Under a small quadcopter's nose, a camera tilts between two cheeks, driven by a gear motor behind it. This piece is the lower half of the cradle that holds both. Datum: the tilt axis at mid-width; x left, y rearward, z up.

- Camera: trunnions 6.0 mm in diameter, from x ±13.9 to ±16.2; body between them.
- Gear motor: 6 mm round, x −1.4 to 16.6, axis at y 14, z 0; glued in.
- Gears at x 19.9 to 21.2: 16 mm across on the tilt axis, 14 mm on the motor's. The outer wall must keep them on their shafts.
- Upper half: meets at z 0, with 1.4 mm screws at (±17, −7.2) and (0, 19.9), entering 4.1 mm.
- Stop the camera at 95° down, where its underside comes round to the rear: 9.4 mm from the axis, drawn in by 1.2° toward the lens, with a barrel of 9.6 mm radius round the axis. Drive torque: 20 mN m at most.
- The floor is at z −22.6.
- 100,000 a year; moulds open straight.

Splitting the cradle on the tilt axis settles most of its shape. Every bearing becomes a half-round seat open at the top, so the ABS moulding leaves its mould straight and the camera and motor are simply laid in.

The trunnions get 6.2 mm seats, a free fit. The gear motor gets 6.05 mm saddles in two ribs, close enough for glue to hold it in line.

The cheeks are hollow boxes with 0.9 mm walls, from x ±14.2 to ±22.7. The left one houses the gears. Its outer wall runs 0.6 mm from their faces and keeps them on, and its round nose of 9.8 mm radius clears the larger gear by 0.9 mm. The underside ends 12.8 mm above the floor.

The bridge between the cheeks starts 9.9 mm behind the axis, so its front wall is the camera's lower stop. Three bosses with 1.1 mm pilots, 4.6 mm deep, take the screws, and a 3 mm rib ties the rear one to the wall.

The part in build123d (millimetres):

```python
"""Cradle bottom, in the aircraft's coordinates: the tilt axis lies at y -86.6, z 22.6."""

import math
from build123d import *

WALL = 0.9
RIB = 0.9
PLAY = 0.2  # between mouldings that move on each other
DRAFT = 1.0
CORE_DRAFT = 0.6  # on ribs, bosses and bores
COVE = 0.45  # radius of inside corners
SMALL = dict(d=1.4, pilot=1.1, clear=1.6, well=3.1, boss=3.2)
TILT_Y = -86.6
TILT_Z = 22.6
JOURNAL_D = 6
CHEEK_R, CHEEK_IN, CHEEK_OUT, CRADLE_BACK, BRIDGE_Y = 9.8, 14.2, 22.7, -63.6, -76.7
CHEEK_SCREWS = [(17, -93.8), (-17, -93.8), (0, -66.7)]
MODULE = 0.5
WHEEL_TEETH = 30
PINION_TEETH = 26
PINION_Y = TILT_Y + MODULE * (WHEEL_TEETH + PINION_TEETH) / 2
GEARBOX_X, GEARBOX, TILT_CAN = 16.6, (6, 9), (6, 9)  # diameters and lengths


def slope(angle):
    return math.tan(math.radians(angle))


def both(half):
    """A whole outline from its half at +x."""
    return [*half, *((-x, y, r) for x, y, r in reversed(half) if x)]


def oblong(x0, x1, y0, y1, r=0):
    return [(x0, y0, r), (x1, y0, r), (x1, y1, r), (x0, y1, r)]


def outline(corners, z=0, inset=0):
    """A closed wire at height z through corners (x, y, radius), moved inward by inset."""
    if sum(a[0] * b[1] - a[1] * b[0] for a, b in zip(corners, corners[1:] + corners[:1])) < 0:
        corners = corners[::-1]
    points, bends, edges = [Vector(x, y, z) for x, y, _ in corners], [], []
    ways = [(b - a).normalized() for a, b in zip(points, points[1:] + points[:1])]
    for k, (point, (_, _, r)) in enumerate(zip(points, corners)):
        a, b = ways[k - 1], ways[k]
        half = math.atan2(a.cross(b).Z, a.dot(b)) / 2
        inward, side = Vector(-a.Y - b.Y, a.X + b.X).normalized(), math.copysign(1, half)
        point, r = point + inward * inset / math.cos(half), r and max(r - side * inset, 0.3)
        run = r * abs(math.tan(half))
        bends.append((point - a * run, point + inward * side * r * (1 / math.cos(half) - 1), point + b * run))
    for bend, following in zip(bends, bends[1:] + bends[:1]):
        if (bend[2] - bend[0]).length > 1e-6:
            edges.append(Edge.make_three_point_arc(*bend))
        if (following[0] - bend[2]).length > 1e-6:
            edges.append(Edge.make_line(bend[2], following[0]))
    return Wire(edges)


def tapered(corners, root, tip, draft=DRAFT, inset=0):
    """A solid with that outline at height root, narrowing by the draft toward height tip."""
    face, way = Face(outline(corners, 0, inset)), Vector(0, 0, abs(tip - root))
    solid = Solid.extrude_taper(face, way, draft) if draft else Solid.extrude(face, way)
    return Pos(0, 0, root) * (solid if tip > root else solid.mirror(Plane.XY))


def across(profile, x0, x1, inset=0):
    """A side profile of corners (y, z, radius), drawn out from x0 to x1."""
    return Plane.YZ * tapered(profile, x0, x1, 0, inset)


def peg(x, y, d, root, tip, draft=CORE_DRAFT):
    """A round boss or core pin of diameter d at its tip, growing by the draft toward its root."""
    plane, length = Plane((x, y, root), z_dir=(0, 0, tip - root)), abs(tip - root)
    return Solid.make_cone(d / 2 + length * slope(draft), d / 2, length, plane) if draft else Solid.make_cylinder(d / 2, length, plane)


def rod(d, a, b):
    return Solid.make_cylinder(d / 2, (Vector(b) - Vector(a)).length, Plane(a, z_dir=Vector(b) - Vector(a)))


def rib(x0, x1, y0, y1, root, tip):
    """A rib that has this plan at its tip."""
    return tapered(oblong(x0, x1, y0, y1), root, tip, CORE_DRAFT, -abs(tip - root) * slope(CORE_DRAFT))


def pilot(screw, x, y, mouth, floor):
    """The core hole for a screw, with its lead-in."""
    way = math.copysign(0.3, floor - mouth)
    return peg(x, y, screw["pilot"], mouth, floor, 0) + peg(x, y, screw["pilot"], mouth - way / 3, mouth + way, 40)


def corners_of(solid, way, *features):
    """The sharp outside (+1) or inside (-1) corners of a solid: all of them, or those round these features of it."""
    sides, boxes = {}, [feature.bounding_box() for feature in features]
    for face in solid.faces():
        for edge in face.edges():
            sides.setdefault(edge, []).append(face)
    near = lambda point: not boxes or any(all(low - 0.01 < at < high + 0.01 for low, at, high in zip(box.min, point, box.max)) for box in boxes)
    turn = lambda edge, a, b: a.normal_at(edge @ 0.5).cross(b.normal_at(edge @ 0.5)).dot(edge % 0.5)
    return [edge for edge, faces in sides.items() if len(faces) == 2 and near(edge @ 0.5) and way * turn(edge, *faces) > 0.3]


def cradle_form(way, inset):
    """The upper (+1) or lower (-1) half of the cradle: two round-nosed cheeks and the bridge behind the camera."""
    front, far = TILT_Y - CHEEK_R, TILT_Z + way * CHEEK_R
    side = [(front, TILT_Z - way * 3, 0), (front, far, CHEEK_R), (CRADLE_BACK + 3, far, 0), (CRADLE_BACK + 3, TILT_Z - way * 3, 0)]
    plan = both([(CHEEK_IN, BRIDGE_Y, 0), (CHEEK_IN, -110, 0), (CHEEK_OUT, -110, 0), (CHEEK_OUT, CRADLE_BACK, 2)])
    solid = across(side, -30, 30, inset) & tapered(plan, TILT_Z - way * inset, far + way, DRAFT, inset)
    skin = [e for f in solid.faces() if f.normal_at().Z * way > 0.5 for e in f.edges()]
    outer = [e for e in skin if skin.count(e) == 1 and (abs(e.center().X) > CHEEK_OUT - 1.6 - inset or e.center().Y > CRADLE_BACK - 2) and abs(e.center().Z - TILT_Z) > 1]
    return solid.fillet(1.3 - inset, outer) if inset < WALL else solid


MOTOR_RIBS, MOTOR_END = (GEARBOX_X - 3.5, GEARBOX_X - GEARBOX[1] + 0.6), GEARBOX_X - GEARBOX[1] - TILT_CAN[1]


def cradle_half(way):
    """What both halves have: the shell, seats for the trunnions, and ribs with saddles for the gear motor."""
    far, box = TILT_Z + way * (CHEEK_R - WALL / 2), GEARBOX[0] / 2
    with BuildPart() as half:
        add(cradle_form(way, 0) - cradle_form(way, WALL))
        add([rib(x - RIB / 2, x + RIB / 2, BRIDGE_Y + 0.7, PINION_Y + box + 1.2, far, TILT_Z) for x in MOTOR_RIBS])
        fillet(corners_of(half.part, -1), COVE)
        add([rod(JOURNAL_D + PLAY, (-CHEEK_IN - 2, TILT_Y, TILT_Z), (CHEEK_IN + 2, TILT_Y, TILT_Z)),
             rod(GEARBOX[0] + 0.05, (MOTOR_END, PINION_Y, TILT_Z), (GEARBOX_X - 2, PINION_Y, TILT_Z))], mode=Mode.SUBTRACT)
    return half.part


with BuildPart() as bottom:
    add(cradle_half(-1))
    add([peg(x, y, SMALL["boss"] + (0.7 if x else 0.4), TILT_Z - CHEEK_R, TILT_Z) & cradle_form(-1, WALL / 2) for x, y in CHEEK_SCREWS])
    add(rib(-1.5, 1.5, CHEEK_SCREWS[2][1], CRADLE_BACK - WALL / 2, TILT_Z - CHEEK_R, TILT_Z) & cradle_form(-1, WALL / 2))  # ties the rear boss to the wall
    add([pilot(SMALL, x, y, TILT_Z, TILT_Z - 4.6) for x, y in CHEEK_SCREWS], mode=Mode.SUBTRACT)

result = bottom.part
```
